The top cover of an outdoor inspection robot keeps rain off the electronics and lifts straight up for service. 120 a year; tooling may cost €5,000.

Datum: the floor midway between the axles, x towards the tail.
- It rests on a 6 mm seal on a rim from x = −498 to 485, up to 590 mm wide. The rim's top climbs from 443 mm at the nose to 581 at x = 210, then runs level.
- A 110 × 100 mm mast (x = 234) and a 103 mm lidar (x = 67), with a cable outlet 26 wide and 14 proud behind it, pass through. Rubber collars, bonded to the cover's roof, grip both and close the gaps round them. The lidar's window starts at 750 mm; its bracket below reaches 727.
- Radio aerials beside the mast must transmit through the cover.
- A separate tray, 120 × 146 mm, is bonded to the cover with sealant and sits in the nose at x = −415. An antenna foot with a 24 mm spigot and three M5 screws on a 32 mm radius stands at x = 432.
- Twelve magnets on the rim pull at steel discs glued under the cover and hold it down on the seal. One M6 screw at x = 440, y = 110, with a 22 mm sealing washer, locks it. A fitter must be able to prise it up by hand.

The aerials rule out metal, and €5,000 rules out an injection mould of this size. A sheet of ABS with an ASA cap layer, vacuum-formed over one buck, meets both. It is 5 mm thick before forming and trimmed by router. The hump has about twice the area of its base, so the sheet can thin there to about 2.5 mm on average, where the program draws 5. The hump carries only the collars, and the buck sets its inner face, so the clearances below hold. Plain ABS grows brittle in sunlight, so the cap layer is co-extruded on the sheet's outer face, and the ABS side lies on the buck. The cap is part of the 5 mm, and the model draws both layers as one. It draws the cover alone, without the collars, the tray, the magnets with their discs, or the sealing washer.

The surface follows the rim, then rises into a hump whose roof is at 737 mm. Its inner face lies 5 mm over the bracket, its top 13 mm below the lidar's window. The hump's sides lean 20° and its ends 28°, so the sheet releases from the buck. Its shoulders have a 36 mm radius and its foot 6 mm, because sharp corners would thin the sheet.

The openings for mast and lidar are 2 mm larger all round, so the cover slides up without catching. The lock hole is 10 mm for an M6 screw, which lets the cover centre itself on the mast. On the right edge a lip stands out 14 mm, for fingers to lift by.

CAD program (CadQuery, mm):

```python
"""Deck."""

import math
import cadquery as cq

FENDER_Z = 390
WALL_PLAN = [(-498, 170, 130), (-320, 295, 440), (130, 295, 600), (485, 265, 70)]  # half plans: (x, y, corner radius)
DECK_Z = 592
DECK_WALL = 5  # ABS sheet, with its ASA cap layer outside
DECK_REACH = 560
DECK_LINE = [(-DECK_REACH, 445), (-150, 505, 5000), (210, DECK_Z, 70), (DECK_REACH, DECK_Z)]  # side view: (x, z, radius)
DECK_LIP, DECK_LIP_OUT = (290, 410), 14  # on the right edge, to lift it by
DECK_LOCK, DECK_LOCK_HOLE = (440, 110), 10  # one screw, in a hole that lets the deck centre itself on the mast
HUMP_Z, HUMP_X, HUMP_HALF = 737, (5, 303), 91
HUMP_END_SLOPE, HUMP_SIDE_SLOPE = 28, 20
HUMP_SHOULDER_R = 36
HUMP_EDGE_R, HUMP_FOOT_R = 12, 6
RECESS_X = (-472, -358)
RECESS_Y = 70
RECESS_WALL = 3
MAST_X = 234
MAST_SECTION = (110, 100)
LIDAR_X = 67
LIDAR_D = 103
ANTENNA_X = (-418, 432)
FOOT_SCREW_R = 32
FOOT_HOLE = 24.6
CLEAR = {3: 3.4, 4: 4.5, 5: 5.5, 6: 6.6, 8: 9}


def rad(degrees):
    return math.radians(degrees)


def outline(corners):
    """A polygon whose corners are (x, y) or (x, y, radius)."""
    points = [cq.Vector(c[0], c[1], 0) for c in corners]
    sketch = cq.Sketch().face(cq.Wire.makePolygon(points, close=True))
    for x, y, r in (c for c in corners if len(c) == 3):
        sketch = sketch.vertices(cq.selectors.NearestToPointSelector((x, y, 0))).fillet(r).reset()
    return sketch


def across(y=400):
    """The plane for a side view (x, z); extruding by 2 y runs through the whole robot."""
    return cq.Workplane("XZ", origin=(0, y, 0))


def deck_side(depth):
    """Side view of all that lies more than depth under the deck's top."""
    side = outline([(-DECK_REACH, FENDER_Z - depth), (DECK_REACH, FENDER_Z - depth)] + DECK_LINE[::-1])
    return cq.Sketch().face(side.wires().val().offset2D(-depth)[0]) if depth else side


def deck_form(depth):
    """The solid under the deck's top (depth 0) or under its inner face."""
    top, drop = HUMP_Z - depth, HUMP_Z - FENDER_Z - 50
    moved = lambda slope: depth * math.tan(rad(45 - slope / 2))
    run = lambda slope, height=drop: height * math.tan(rad(slope))
    x0, x1, y = HUMP_X[0] + moved(HUMP_END_SLOPE), HUMP_X[1] - moved(HUMP_END_SLOPE), HUMP_HALF - moved(HUMP_SIDE_SLOPE)
    r = HUMP_SHOULDER_R - depth
    section = outline([
        (-y - run(HUMP_SIDE_SLOPE), top - drop),
        (y + run(HUMP_SIDE_SLOPE), top - drop),
        (y, top, r),
        (-y, top, r),
    ])
    ends = (
        across()
        .polyline([
            (x0 - run(HUMP_END_SLOPE), top - drop),
            (x1 + run(HUMP_END_SLOPE), top - drop),
            (x1 - run(HUMP_END_SLOPE, 1), top + 1),
            (x0 + run(HUMP_END_SLOPE, 1), top + 1),
        ])
        .close()
        .extrude(800)
    )
    hump = (
        cq.Workplane("YZ", origin=(-DECK_REACH, 0, 0))
        .placeSketch(section)
        .extrude(2 * DECK_REACH)
        .intersect(ends)
        .faces("<X or >X")
        .edges("not <Z")
        .fillet(HUMP_EDGE_R - depth)
    )
    blank = across(DECK_BLANK_Y).placeSketch(deck_side(depth)).extrude(2 * DECK_BLANK_Y)
    surface = blank.val()
    # the foot: the hump's edges that lie on the blank
    return (
        blank.union(hump)
        .edges(cq.selectors.BoxSelector((-200, -220, 0), (500, 220, 800), boundingbox=True))
        .filter(lambda e: surface.distance(cq.Vertex.makeVertex(*e.positionAt(0.5).toTuple())) < 0.1)
        .fillet(HUMP_FOOT_R + depth)
    )


DECK_BLANK_Y = 325
LIDAR_BOSS = (26, 14, 17)  # the cable outlet behind the lidar: wide, proud, high
ROOF_GAP = 2


def rounded_post(x, length, width, radius):
    return (
        cq.Workplane("XY", origin=(x, 0, 0))
        .rect(length, width)
        .extrude(2 * HUMP_Z)
        .edges("|Z")
        .fillet(radius)
    )


def mast_opening(grown):
    return rounded_post(MAST_X, MAST_SECTION[0] + 2 * grown, MAST_SECTION[1] + 2 * grown, 2.5 + grown)


def lidar_opening(grown):
    wide, proud, _ = LIDAR_BOSS
    outlet = rounded_post(LIDAR_X + LIDAR_D / 2, 2 * (proud + grown), wide + 2 * grown, 4 + grown)
    return (
        cq.Workplane("XY", origin=(LIDAR_X, 0, 0))
        .circle(LIDAR_D / 2 + grown)
        .extrude(2 * HUMP_Z)
        .union(outlet)
    )


def recess_opening(grown):
    return rounded_post(sum(RECESS_X) / 2, RECESS_X[1] - RECESS_X[0] + 2 * grown, 2 * (RECESS_Y + grown), 4 + grown)


def deck_plan():
    (x0, y0, _), (x1, y1, _) = WALL_PLAN[-2:]
    edge = lambda x, out: (x, y0 + (y1 - y0) * (x - x0) / (x1 - x0) + out, 15)
    lip = [edge(DECK_LIP[0], 0), edge(DECK_LIP[0] + DECK_LIP_OUT, DECK_LIP_OUT), edge(DECK_LIP[1] - DECK_LIP_OUT, DECK_LIP_OUT), edge(DECK_LIP[1], 0)]
    return outline([(x, -y, r) for x, y, r in WALL_PLAN] + (WALL_PLAN[:-1] + lip + WALL_PLAN[-1:])[::-1])


lock_hole = cq.Workplane("XY").center(*DECK_LOCK).circle(DECK_LOCK_HOLE / 2).extrude(2 * HUMP_Z)
antenna = cq.Workplane("XY", origin=(ANTENNA_X[1], 0, 0))
antenna_hole = antenna.circle(FOOT_HOLE / 2).extrude(2 * HUMP_Z)
antenna_screws = antenna.polarArray(FOOT_SCREW_R, 180, 360, 3).circle(CLEAR[5] / 2).extrude(2 * HUMP_Z)

deck = (
    deck_form(0)
    .cut(deck_form(DECK_WALL))
    .intersect(cq.Workplane("XY").placeSketch(deck_plan()).extrude(2 * HUMP_Z))
    .cut(mast_opening(ROOF_GAP))
    .cut(lidar_opening(ROOF_GAP))
    .cut(recess_opening(RECESS_WALL + 0.5))
    .cut(lock_hole)
    .cut(antenna_hole)
    .cut(antenna_screws)
)

result = deck
```
